- Job: give a rolling cable loop a smooth track on the cast wall of a robot's base.
- Datum: the chamber's floor and the robot's vertical axis; angles count from the middle of the wall's opening.
- Wall: 132 mm radius, as cast, with a 5 mm fillet at the floor. Its opening is 154 mm wide and reaches from 14 to 119 mm above the floor.
- Above: the turret's underside, 129 mm in radius, turns 155 mm over the floor.
- Cable: a greased bundle 18 mm thick forms an upright U. Its two runs lie along the wall, centred 12 and 140 mm above the floor, and the tip of its turn travels from about 145° to 315°. The upper run is clamped to the turret, at 112° when the turret stands at zero, and turns with it.
- Motion: the turret swings ±170°, all day.
- Environment: cable grease, some oil.
- Need: 300 a year.

The cable needs a slippery skin over a rough casting, and little else. I use 1 mm PET sheet: smooth, tough and untroubled by grease. It is laser-cut flat, about 834 × 148 mm with 8 mm to trim, and bent hot round a drum to 132 mm outside radius, so that it lies against the wall without spring when it is glued.

The strip starts 6 mm above the floor, clear of the 5 mm fillet. It ends at 154 mm, 1 mm below the level of the turret's underside, and so covers both contact lines at 12 and 140 mm.

Below its top 32 mm it spans 284°, leaving 38° free on each side of the opening's middle. At the wall, half the opening takes asin(77/132) = 36°, so the ends lie on solid wall and no edge hangs in the window. The whole travel of the cable's turn is covered. The upper run turns with the turret, and crosses above the opening when the turret is turned far to one side. If the whole liner stopped at the opening, this run would rub over 76° of rough casting, about 175 mm, and over two square ends. So the top 32 mm run on, by 87 mm at each end, as two tongues that meet flush at the middle. They lie on solid wall, 3 mm above the opening.

Each millimetre on the cast wall's diameter shifts the tongues' joint by 3 mm. The sheet is therefore cut 8 mm too long, and one tongue is trimmed and deburred in a dry fit, to leave a joint of about 0.5 mm.

The part in FreeCAD (millimetres):

```python
"""Wall liner. z = 0 is its lower edge, 6 mm above the chamber's floor; the middle of the wall's opening lies toward +x."""

import FreeCAD as App
import Part
from FreeCAD import Vector


def ring_sector(r_in, r_out, tall, first, angle):
    """A part of a ring about Z, from the angle first on, counterclockwise."""
    section = Part.Face(Part.makePolygon([
        Vector(r_in, 0, 0),
        Vector(r_in, 0, tall),
        Vector(r_out, 0, tall),
        Vector(r_out, 0, 0),
        Vector(r_in, 0, 0),
    ]))
    section.rotate(Vector(0, 0, 0), Vector(0, 0, 1), first)
    return section.revolve(Vector(0, 0, 0), Vector(0, 0, 1), angle)


CHAMBER_R = 132
LINER = 1
LINER_GAP = 38
LINER_HIGH = 148
TONGUE = 32  # height of the top band, which runs on above the opening
JOINT = 0.1  # half the angle between the tongues' ends, once trimmed
inner = CHAMBER_R - LINER
outer = CHAMBER_R
high = LINER_HIGH
start = JOINT

piece = ring_sector(inner, outer, high, start, 360 - JOINT - start)
# Clears the wall's opening, below the tongues
gap = ring_sector(inner - LINER, outer + LINER, high - TONGUE, -LINER_GAP, 2 * LINER_GAP)
piece = piece.cut(gap).removeSplitter()

result = piece
Part.show(result)
```
